This rod carries the thrust of a 12 mm air cylinder to a tool plate. Its datum is the shoulder where the piston parts begin, with z towards the plate.
- Plate: 6 mm hole with a friction clamp, from z46 to z56. The rod must not stand out of it.
- On the way it runs through a lined bush of 6 mm bore and a 6 mm urethane lip seal, both pushed on over the plate end. Stroke 25.4 mm, 20 cycles a minute, two shifts, in paper dust.
- Piston side: a carrier of 4.1 mm bore fills z0 to z−9.5 and bears on the shoulder. Behind it is the piston, with a blind M4 thread 7 mm deep.
- Load at 10 bar: 113 N push, 85 N pull. A separate rail takes the side loads.
- 2,400 a year.

A lip seal and a lined bush want a hard, smooth rod, so it is C45, turned at both ends, ground centreless and hard chromed. It is ground to 5.96 mm, and 0.012 mm of chrome still leaves it free in the 6 mm bush.

At 55.5 mm long it ends 0.5 mm inside the plate. A 0.5 mm chamfer there opens the seal's lips as it is pushed on. The clamp needs no flat or thread, so the rod can settle at any depth.

The other end is a 4 mm spigot, 15 mm long: 9.5 mm for the carrier and 5.5 mm in the piston. Only the last 7.5 mm is threaded, so most of the carrier sits on a plain shank. The spigot is masked from the chrome. The pull of 85 N is 10 MPa in the M4 thread.

The model, in CadQuery:

```python
"""Piston rod. Its origin is the shoulder."""

import cadquery as cq

M4_D = 4
ROD_D = 6
ROD_PLAY = 0.04  # before 0.012 of hard chrome
ROD_CHAMFER = 0.5
ROD_L = 55.5
SPIGOT_L = 15
SPIGOT_LEAD = 0.5

rod = cq.Workplane("XY").circle((ROD_D - ROD_PLAY) / 2).extrude(ROD_L).faces(">Z").edges().chamfer(ROD_CHAMFER)
spigot = cq.Workplane("XY").circle(M4_D / 2).extrude(-SPIGOT_L).faces("<Z").edges().chamfer(SPIGOT_LEAD)

result = rod.union(spigot)
```
